After a freezer cabinet has been foamed, two filling holes stay open in its back. We need a part that shuts one of them for good, so that moist room air can't reach the insulation and the cut edge is covered.

Take the hole's centre on the panel's outer face as the datum. The hole is 40 mm across, in 1 mm galvanised sheet. The foam behind it ends 7 mm below the outer face. The panel's nearest edge is 42 mm from the centre. Wall brackets keep 20 mm free behind the cabinet.

The only load is a hand with a cloth. The room is at 5 to 35 °C, with up to 75% humidity, and the back may be wiped with neutral detergent or 70% ethanol. We need 6,000 a year.

The hole is never opened again, so the cap can be glued on and needs no screws or snaps. It is injection moulded in ABS, which gives flange and spigot in one shot at 6,000 a year. Its resistance to 70% ethanol is to be tested.

The flange is 72 mm across and 1.5 mm thick. It laps the sheet by 16 mm all round, which gives the glue a ring of π × (36² - 20²) = 2,800 mm², and it ends 6 mm inside the panel's edge.

The spigot centres the cap while the glue sets. It measures 39.8 mm at the flange, so it has 0.1 mm of play a side, and narrows to 39.4 mm at its tip. That taper leads it into the hole and releases it from the mould. At 3.5 mm deep it stays 3.5 mm clear of the foam.

The spigot is hollow from outside. Its floor and wall are then about 1.5 mm thick, like the flange, and don't leave a thick centre that would sink.

CAD program (CadQuery, mm):

```python
"""Fill cap."""

import cadquery as cq

FILL_D = 40
FILL_RIM = 36

r = FILL_D / 2 - 0.1

result = (
    cq.Workplane("XZ")
    .polyline(
        [
            (0, -2),
            (r - 1.7, -2),
            (r - 1.5, 1.5),
            (FILL_RIM, 1.5),
            (FILL_RIM, 0),
            (r, 0),
            (r - 0.2, -3.5),
            (0, -3.5),
        ]
    )
    .close()
    .revolve(360, (0, 0, 0), (0, 1, 0))
    .faces(">Z")
    .edges(cq.selectors.RadiusNthSelector(0))
    .fillet(1)
    .faces(">Z")
    .edges(cq.selectors.RadiusNthSelector(-1))
    .fillet(0.5)
    .faces("<Z")
    .edges()
    .fillet(1)
)
```
